A soft valve tube in a pool cleaner is stretched over the end of a rigid pipe. We need a part that backs this joint from outside, so that the soft collar cannot spread and let the pipe's bead slip out.

The pipe is 24.4 mm across with a bead 0.35 mm proud. The bead lies 3 mm from the near edge of the collar's outer groove. Before fitting, the collar has a 23.6 mm bore; its groove is 28.4 mm across the floor and 5 mm wide, with a 30.8 mm shoulder on the side from which your part arrives. It goes on first, then the pipe is pushed through. A chamber wall of 40.6 mm bore surrounds it all. Suction of up to 0.5 bar pulses about six times a second in chlorinated water. Quantity: 50,000 a year.

The bore decides whether this ring works. Stretched from 23.6 to 24.4 mm inside, the soft collar grows from 28.4 to about 29.07 mm at the groove floor. I make the ring's bore 29.1 mm, so it just meets the fitted collar and carries no standing load. When the bead passes, the soft wall is pinched by about 12%, which still lets the pipe through. If the joint tries to open, the bead has to pinch it again.

The ring fills the 5 mm groove and is 1.8 mm thick. At 0.5 bar the hoop stress would be only 0.05 × 14.55 / 1.8 = 0.4 MPa, so PP is ample, and it bears chlorine. Both inner edges have a 0.5 mm lead-in, so the ring slides over the shoulder without cutting it and can go on either way round. It is moulded between two plates, without slides.

CAD program (OpenSCAD, mm):

```openscad
// Retaining ring.

$fn = 180;

RING_W = 5;
RING_R = 14.55;
RING_T = 1.8;

rotate_extrude()
    polygon([
        [RING_R + 0.05, 0.5],
        [RING_R + 0.5, 0],
        [RING_R + RING_T, 0],
        [RING_R + RING_T - 0.1, RING_W],
        [RING_R + 0.5, RING_W],
        [RING_R, RING_W - 0.5]
    ]);
```
